A solenoid coil sits in a steel can of 19.05 mm outside and 17.05 mm bore, and needs a top that closes the magnetic path from the can to a fixed steel core. From the can's rim, the spool below ends at −1.5 mm. The core, 8 mm in diameter, rises through the middle to 5 mm, and has a waist of 7 mm diameter and 3.2 mm length centred at 2.5 mm. A technician must be able to lock the coil to the core and take it off again with one small tool. The yearly need is 4,000, used in air at up to 70 °C.

Because it carries flux, the cap is turned from 430 bar and polished.

A spigot of 16.95 mm diameter and 1.5 mm length centres it in the can and reaches down to the spool. The bore is 8.1 mm, so it slips over the core with only 0.05 mm a side. Above and below the waist, core and bore overlap closely over about 3 mm in all, an area of some 75 mm² against the core's 50 mm² section, so the gap costs little flux.

The bore stops at 5.5 mm, 0.5 mm above the core, so the cap rests on the can and not on the core. A 1.5 mm roof closes it.

A radial M3 hole at 2.5 mm meets the core's waist. There the cap is 5.5 mm thick, enough to hide a 5 mm set screw. The top edge is rounded to 1.5 mm.

The model, in build123d:

```python
"""Cap."""

from build123d import *

CAN_D = 19.05
CAN_H = 31
CAP_H = 7
CAP_R = 1.5
CAP_SPIGOT_D, CAP_SPIGOT_L, CAP_BORE, CAP_ROOF = 16.95, 1.5, 8.1, 1.5
SCREW_D = 3
SCREW_Z = 33.5
RIGHT = (1, 0, 0)
UP = (Align.CENTER, Align.CENTER, Align.MIN)
CAP_LINE = [(CAP_SPIGOT_D, -CAP_SPIGOT_L), (CAP_SPIGOT_D, 0), (CAN_D, 0), (CAN_D, CAP_H)]


def section(line):
    """The half section between an outline and the z axis."""
    with BuildSketch(Plane.XZ) as sketch:
        Polygon((0, line[0][1]), *[(d / 2, z) for d, z in line], (0, line[-1][1]), align=None)
    return sketch.sketch


def bore(d, start, end):
    """Cuts a round hole along the z axis of the piece being built."""
    with Locations((0, 0, start)):
        Cylinder(d / 2, end - start, align=UP, mode=Mode.SUBTRACT)


def radial(r, z):
    """A place on a round piece's +x side, looking outward."""
    return Plane((r, 0, z), z_dir=RIGHT)


with BuildPart() as cap:
    revolve(section(CAP_LINE), Axis.Z)
    fillet(cap.edges().filter_by(GeomType.CIRCLE).sort_by(Axis.Z)[-1], CAP_R)
    bore(CAP_BORE, -CAP_SPIGOT_L, CAP_H - CAP_ROOF)  # slips over the fixed core and closes the flux path
    with Locations(radial(CAN_D / 2, SCREW_Z - CAN_H)):
        Hole(SCREW_D / 2, CAN_D / 2)  # a set screw in the core's waist locks the coil

result = cap.part
```
